Where a conveyor belt runs onto its idler roller, fingers can be drawn in. The guard closes this nip from between the belt's two runs.

Datum: the idler's axis and mid-length.

- Roller: 50 mm diameter over its middle 180 mm, tapering to 49.2 at the ends, 356 long. Belt: 344 wide, 2 thick.
- The axle shifts ±12 mm along the conveyor. No gap to the roller may exceed 4 mm at any setting.
- Axle ends: 15 mm diameter, with loose 18 mm spacer sleeves from 166 to 202.5 mm off the middle.
- Above: the bed's underside, 23 mm over the axis, from 24 mm behind it.
- Beside: frame channels with webs at ±227 mm, their floor 42 mm below the axis and reaching in to ±200 mm, inner corner radius 4.
- It must not turn with the roller or give way to a hand.
- 200 a year.

A guard fixed to the frame would leave up to 24 mm more gap at one end of the take-up. This one travels with the axle.

It is 2 mm DC01, laser cut: one piece folded to a channel whose back stands 45 mm behind the axis, and two feet spot-welded to it. The upper and lower lips, with their edges broken, end 2.7 to 3.2 mm from the roller. Lips 2 mm shorter would end 4.2 mm from it at its middle and 4.6 mm at its tapered ends, over the 4 mm allowed.

Cheeks stand at the ends, 2 mm off the roller's faces, and reach 16.5 mm below the axis; the lower lip runs to 177.5 mm off the middle. Between them 3.8 mm remain at each lower corner, and just under 4 mm once the lip's short edges are broken too. Cheeks that stopped 13 mm below the axis, with a lip to 170 mm, would leave 11.7 mm open to a finger.

Each cheek has a keyhole. Its 15.4 mm slot passes over the bare axle; the spacer then slides into the 18.2 mm hole and locks the guard without a screw. The bed keeps the guard from turning up with the roller. Two feet reach into the frame's channels and slide on their floor, so it can't turn down. They keep 0.5 mm from the webs, as the top does from the bed. Hands come near, so the edges over 50 mm long are broken by 0.3 mm; the shorter ones, on the feet and at the ends of the lips and cheeks, are drawn sharp and must be broken too.

The feet are plates of their own, because feet cut in one with the back would each hang on a neck 4.3 mm wide. A hand's push of 25 N along the conveyor, 23 mm out, would make 25 × 23 / (4.3 × 2² / 6) = 200 MPa there, about where DC01 yields. The plates are 2 mm thick and lie behind the back from 140 mm off the middle outward, with their upper edge at the axis's height. Up to 176 mm off the middle they end 21 mm below the axis, clear of the belt's lower run; only beyond that do they reach down to the floor. The neck is thus 21 mm deep, and the same push makes 25 × 23 / (21 × 2² / 6) = 41 MPa. Two spots hold each plate, welded after folding, as the plates cover the lower lip's bend.

The part in CadQuery (millimetres):

```python
"""Nip guard."""

import math
import cadquery as cq

EDGE_BREAK = 0.3  # cut edges that a hand meets on pieces that aren't tumbled are dressed so far
SHEET = 2
BELT_Z = 552
BELT_HALF = 172
BELT_T = 2
FRAME_HALF = 230
CHANNEL_T = 3
CHANNEL_Z = 480
ROLLER_R = 25
ROLLER_HALF = 178
ROLLER_BEARING = ("6202", 15, 35, 11)
AXLE_R = 9
NIP_GAP = 4
NIP_GUARD_BACK, NIP_GUARD_NOSE, NIP_GUARD_PLAY = 45, 12, 0.5  # from the idler's axis to its guard's back and to its cheeks' ends; its play in the frame
LIP_OVER = 2  # the lips reach so much further than NIP_GAP asks, as their edges are broken and the roller tapers
FOOT_START, FOOT_SINK = 140, 0.05  # where the feet begin, off the middle; they are drawn so far into the back, to make one solid with it
ROLLER_Z = BELT_Z - BELT_T - ROLLER_R
AXLE_HALF = FRAME_HALF - CHANNEL_T


def folded(plane, a, b, leaf_a, leaf_b):
    """The section of a sheet with its base from a to b and a leaf folded up at each end; sizes are outside ones."""
    outer = 2 * SHEET
    return (
        plane.moveTo(a, leaf_a)
        .lineTo(a, outer)
        .tangentArcPoint((outer, -outer))
        .lineTo(b - outer, 0)
        .tangentArcPoint((outer, outer))
        .lineTo(b, leaf_b)
        .lineTo(b - SHEET, leaf_b)
        .lineTo(b - SHEET, outer)
        .tangentArcPoint((-SHEET, -SHEET))
        .lineTo(a + outer, SHEET)
        .tangentArcPoint((-SHEET, SHEET))
        .lineTo(a + SHEET, leaf_a)
        .close()
    )


def nip_guard_channel():
    """A channel between the belt's runs, whose lips end less than NIP_GAP off the roller wherever it is set. Its cheeks stand at the nip's ends, and their keyholes
    ride on the axle's spacers. x runs along the roller and y up from its axis;
    z runs from the back's outer face toward the roller, whose axis lies at z = NIP_GUARD_BACK"""
    top, low, cheek, relief = ROLLER_R - SHEET - NIP_GUARD_PLAY, NIP_GAP - ROLLER_R, ROLLER_HALF + 2 * SHEET, 2 * SHEET + 0.5
    heel = low + relief
    lip = lambda y: NIP_GUARD_BACK + LIP_OVER - math.sqrt((ROLLER_R + NIP_GAP) ** 2 - (abs(y) - SHEET) ** 2)
    reach, width = NIP_GUARD_BACK + NIP_GUARD_NOSE, top - relief - heel

    lips = folded(cq.Workplane("YZ"), low, top, lip(low), lip(top)).extrude(cheek - relief, both=True)
    cheeks = folded(cq.Workplane("XZ", origin=(0, top - relief, 0)), -cheek, cheek, reach, reach).extrude(width)
    keyhole = (
        cq.Workplane("YZ")
        .center(0, NIP_GUARD_BACK)
        .circle(AXLE_R + 0.1)
        .extrude(cheek + 1, both=True)
        .union(
            cq.Workplane("YZ")
            .center(0, reach)
            .rect(ROLLER_BEARING[1] + 0.4, 2 * NIP_GUARD_NOSE)
            .extrude(cheek + 1, both=True)
        )
    )
    # the long square edges of the outline are broken
    return (
        lips.union(cheeks)
        .cut(keyhole)
        .edges()
        .filter(lambda e: e.Length() > 50 and e.Center().z > 3 * SHEET)
        .chamfer(EDGE_BREAK)
    )


def nip_guard_foot():
    """A plate that is spot-welded behind the guard's back and slides on the floor of the frame's channel. It stays above the belt's lower run, and reaches down beside it"""
    low, sole, toe, belt = NIP_GAP - ROLLER_R, CHANNEL_Z + CHANNEL_T - ROLLER_Z, AXLE_HALF - NIP_GUARD_PLAY, BELT_HALF + NIP_GAP
    return (
        cq.Workplane("XY")
        .polyline([(FOOT_START, low), (belt, low), (belt, sole), (toe - 4, sole), (toe, sole + 4), (toe, 0), (FOOT_START, 0)])
        .close()
        .extrude(SHEET)
        .edges("|X and >Y")
        .chamfer(EDGE_BREAK)
    )


channel = nip_guard_channel()
foot = nip_guard_foot()

# both feet are alike, one turned over
result = (
    channel
    .union(foot.translate((0, 0, FOOT_SINK - SHEET)))
    .union(foot.rotate((0, 0, 0), (0, 1, 0), 180).translate((0, 0, FOOT_SINK)))
)
```
